The wheels and the inside of each track on our pool robot need an outer cover that a dealer can pull off. The two sides of the robot are mirror images; 40,000 covers a year.

Measure along the line from front to rear axle (306.8 mm apart) and outward from the body wall. The track's inner face runs at 63.7 mm radius round the front axle and 31 mm round the rear, out to 47.5 mm. The turning wheel rims end at 41 mm. Four hollow posts end at 19.5 mm, with bores of about 8 mm: at 84 mm along, 30 mm either side of the line, and at 232 mm, 17 mm either side. On the line, at 78 and 246 mm, the wall has slots 3.8 mm along and 15.2 mm across; the wall is about 3.5 mm thick there. Body wall and track are 7.5 mm apart; a thin blade can pass up between them from below, just ahead of the front slot and just behind the rear one. The cover gets sun, chlorine and scrapes along pool steps.

Posts and slots lie evenly about the line of the axles. If I keep the panel symmetrical too, one mould serves both sides.

The outline is two arcs, 62.5 and 29.75 mm, joined by straight lines, so it clears the moving track by about 1.25 mm. The rim stops at 41.5 mm, 0.5 mm outside the wheels. From there a shallow dome rises 6.5 mm and passes the track's edge by 0.5 mm, so the panel meets a step first. The wall is 2.4 mm, with two long ribs behind it and a sunk chevron in its face, at whose point about 1.3 mm of wall is left.

Four pins enter the posts by 10 mm and place the panel; ribs on each pin rest on the post's end and set the depth. Two clips go through the slots. Their arms are 45 mm long and bend only about 0.7 mm, a strain near 0.1 %, so they survive repeated removal. Their catches are square, so a pull alone does not free the panel: the dealer first presses each arm toward the other clip, with a thin blade from below between body wall and track, and then pulls that end out. ASA keeps its colour in the sun. The clips' barbs need a slide each.

The part in FreeCAD (millimetres):

```python
"""Side panel. About the front axle, x toward the rear one; the same piece serves both sides.

z points outward from the panel's rim, which lies 41.5 mm out from the body wall. PANEL_X, TUB_X, 172 and 182 count from the robot's middle.
"""

import math
import FreeCAD as App
import Part
from FreeCAD import Vector

DRAFT = 1.0
DEEP_DRAFT = 0.6
WHEELBASE = 305
FRONT_PITCH_R = 65.5
REAR_PITCH_R = 32.75
BELT = 3.5
TREAD = 3.75
FRONT_AXLE = (0, FRONT_PITCH_R + BELT / 2 + TREAD)
REAR_AXLE = (WHEELBASE, REAR_PITCH_R + BELT / 2 + TREAD)
AXLE_SPAN = math.dist(FRONT_AXLE, REAR_AXLE)
PANEL_X, PANEL_H, PANEL_WALL, PANEL_FRONT_R, PANEL_REAR_R = 204, 6.5, 2.4, 62.5, 29.75
PANEL_POSTS = [(84, -30), (84, 30), (232, -17), (232, 17)]
PANEL_CLIPS = (78, 246)
CHEVRON = [(96, -34), (134, -25, 20), (157, 0, 10), (134, 25, 20), (96, 34)]
TUB_X = 162.5


def polar(r, angle, about=(0, 0)):
    return about[0] + r * math.cos(math.radians(angle)), about[1] + r * math.sin(math.radians(angle))


def rect(u0, u1, v0, v1):
    return [(u0, v0), (u1, v0), (u1, v1), (u0, v1)]


def outline(corners, h=0, grow=0):
    """A closed wire through convex, counterclockwise corners (u, v) or (u, v, radius), moved outward by grow."""
    points = [Vector(c[0], c[1], h) for c in corners]
    runs = []
    for k, corner in enumerate(points):
        come = (corner - points[k - 1]).normalize()
        go = (points[(k + 1) % len(points)] - corner).normalize()
        bend = math.atan2(come.cross(go).z, come.dot(go))
        out = Vector(come.y + go.y, -come.x - go.x, 0).normalize()
        here = corner + out * (grow / math.cos(bend / 2))
        if len(corners[k]) > 2:
            r = corners[k][2] + grow
            reach = r * math.tan(bend / 2)
            runs.append([here - come * reach, here - out * (r * (1 / math.cos(bend / 2) - 1)), here + go * reach])
        else:
            runs.append([here])
    edges = []
    for run, following in zip(runs, runs[1:] + runs[:1]):
        if len(run) > 1:
            edges.append(Part.Arc(*run).toShape())
        edges.append(Part.LineSegment(run[-1], following[0]).toShape())
    return Part.Wire(edges)


def slope(length, draft):
    return abs(length) * math.tan(math.radians(draft))


def slab(corners, start, end, draft=DRAFT):
    """An outline extruded from start to end; it narrows on the way by its draft."""
    return Part.makeLoft([outline(corners, start), outline(corners, end, -slope(end - start, draft))], True, True)


def ring(inner, outer, start, end, at=(0, 0), draft=DRAFT):
    """A tube wall between two diameters, which thins from start down to end."""
    lean = slope(end - start, draft)
    base = Vector(at[0], at[1], end)
    body = Part.makeCone(outer / 2 - lean, outer / 2, start - end, base)
    bore = Part.makeCone(inner / 2 + lean, inner / 2, start - end, base)
    return body.cut(bore)


def teardrop(front_r, rear_r, h, span=AXLE_SPAN):
    """The outline round two circles, on the origin and at span along x."""
    angle = math.degrees(math.acos((front_r - rear_r) / span))
    a, b, c = [Vector(*polar(front_r, t), h) for t in (angle, 180, -angle)]
    d, e, f = [Vector(*polar(rear_r, t, (span, 0)), h) for t in (-angle, 0, angle)]
    return Part.Wire([
        Part.Arc(a, b, c).toShape(),
        Part.LineSegment(c, d).toShape(),
        Part.Arc(d, e, f).toShape(),
        Part.LineSegment(f, a).toShape(),
    ])


def panel_dome(wall, foot=0):
    steps = [(0, foot), (0.1, 2.4), (2.2, 4.4), (6, 5.7), (16, PANEL_H)] if not wall else [(wall, foot), (wall + 0.6, 1.9), (wall + 3.4, 3.3), (16, PANEL_H - wall)]
    return Part.makeLoft([teardrop(PANEL_FRONT_R - inset, PANEL_REAR_R - inset, h) for inset, h in steps], True, True)


CLIP_CATCH = TUB_X - 3.9 - PANEL_X

inside = PANEL_H - PANEL_WALL + 0.5
panel = panel_dome(0).cut(panel_dome(PANEL_WALL, -0.1))
chevron = slab(CHEVRON, PANEL_H - 1.3, PANEL_H + 3, draft=-35)
panel = panel.cut(chevron.rotated(Vector(CHEVRON[2][0], 0, PANEL_H - 1.3), Vector(0, 1, 0), 2.6))

rib = slab(rect(3, 6, -0.8, 0.8), inside, 182 - PANEL_X, draft=0.5)
for x, y in PANEL_POSTS:
    post = ring(3.2, 7.6, inside, 172 - PANEL_X, (x, y), draft=0.5)
    ribs = [rib.rotated(Vector(0, 0, 0), Vector(0, 0, 1), angle).translated(Vector(x, y, 0)) for angle in (90, 270)]
    panel = panel.fuse([post] + ribs)

ridge = slab([(70, 29.4), (246, 14), (246, 15.6), (70, 31)], inside, 0.5)
panel = panel.fuse([ridge, ridge.mirror(Vector(0, 0, 0), Vector(0, 1, 0))])

for x, way in zip(PANEL_CLIPS, (-1, 1)):
    arm = [(-1, inside), (2.55, inside), (2.55, 0), (1.75, 0), (1.75, CLIP_CATCH), (2.55, CLIP_CATCH), (2.55, CLIP_CATCH - 0.8), (0.9, CLIP_CATCH - 5), (-0.3, CLIP_CATCH - 5)]
    points = [Vector(x + way * u, -7.5, z) for u, z in arm]
    clip = Part.Face(Part.makePolygon(points + points[:1])).extrude(Vector(0, 15, 0))
    panel = panel.fuse(clip.common(slab(rect(0, 300, -7.3, 7.3), inside, CLIP_CATCH - 6, draft=DEEP_DRAFT)))

result = panel.removeSplitter()
Part.show(result)
```
